In a microscope's condenser, this plate carries the pivots of eight iris leaves and the slotted ring that swings them, and leaves a 29 mm opening for the light. It enters a 58.7 mm bore from below, up to a step where the bore narrows to 58 mm; a wire clip holds it from 1 mm below that step, and the bore's wall has a slot 35.55 mm wide, open downward, for the ring's lever. The leaves turn on 1.5 mm brass studs, evenly spaced at 23.2 mm radius with one in line with the slot's middle, and their outer ends sweep out to 28.8 mm between 20 and 15 degrees to one side of each stud; the ring, with slots 1.56 mm wide, must run 1.6 mm above the step under a 2 N spring, without grease near the lenses, in 20,000 instruments a year.

Eight bearings, eight supports and a key in one thin piece call for injection moulding at 20,000 a year. Acetal slides on brass and on the ring without grease, which would creep onto the lenses.

The disc is 1 mm thick, to fit between step and clip, and 58.6 mm across. A tab 35.35 mm wide reaches into the lever's slot and keeps the plate from turning with the ring. The pivot holes are 1.56 mm, which gives the studs 0.06 mm of play.

Eight posts, 1.6 mm high, bear the ring, so the spring's 2 N never pinches the leaves. They stand at 28 mm radius, 12 degrees to the other side of each pivot, out of the way of the leaves' swinging ends. At 1.8 mm diameter they can't drop into the ring's 1.56 mm slots as these pass over.

The mould's gate lies on a flat opposite the tab, set in 0.65 mm from the rim, so that its remnant doesn't touch the bore.

CAD program (build123d, mm):

```python
"""Iris plate. Takes the leaves' pivots, and bears the ring on its posts; its tab keys it in the lever's slot"""

from math import asin, radians, sin
from build123d import *

ON_BASE = (Align.CENTER, Align.CENTER, Align.MIN)
IRIS_D = 61
IRIS_BORE = 58.7
IRIS_PLATE_Z = -4.8
IRIS_PLATE_T = 1
IRIS_RING_Z = -3.2
LEAVES = 8
APERTURE = 29
PIVOT_R = 23.2
IRIS_SWING = 60
LEVER_W = 6
IRIS_PIN = 1.5
IRIS_PLAY = 0.06
IRIS_GATE_Y = 0.7 - IRIS_BORE / 2
LEVER_SLOT = IRIS_D * sin(radians(IRIS_SWING / 2) + asin(LEVER_W / IRIS_D))


def d_shape(d, flat):
    with BuildSketch() as shape:
        Circle(d / 2)
        split(bisect_by=Plane.YZ.offset(flat), keep=Keep.BOTTOM)
    return shape.sketch


with BuildPart() as plate:
    with BuildSketch():
        Circle(IRIS_D / 2 - 0.2)
        Rectangle(LEVER_SLOT - 0.2, IRIS_D, align=(Align.CENTER, Align.MIN), mode=Mode.INTERSECT)
        add(d_shape(IRIS_BORE - 0.1, -IRIS_GATE_Y), rotation=-90)
        Circle(APERTURE / 2, mode=Mode.SUBTRACT)
        with PolarLocations(PIVOT_R, LEAVES):
            Circle((IRIS_PIN + IRIS_PLAY) / 2, mode=Mode.SUBTRACT)
    extrude(amount=-IRIS_PLATE_T)
    with PolarLocations(28, LEAVES, 12):
        Cylinder(0.9, IRIS_RING_Z - IRIS_PLATE_Z, align=ON_BASE)

result = plate.part
```
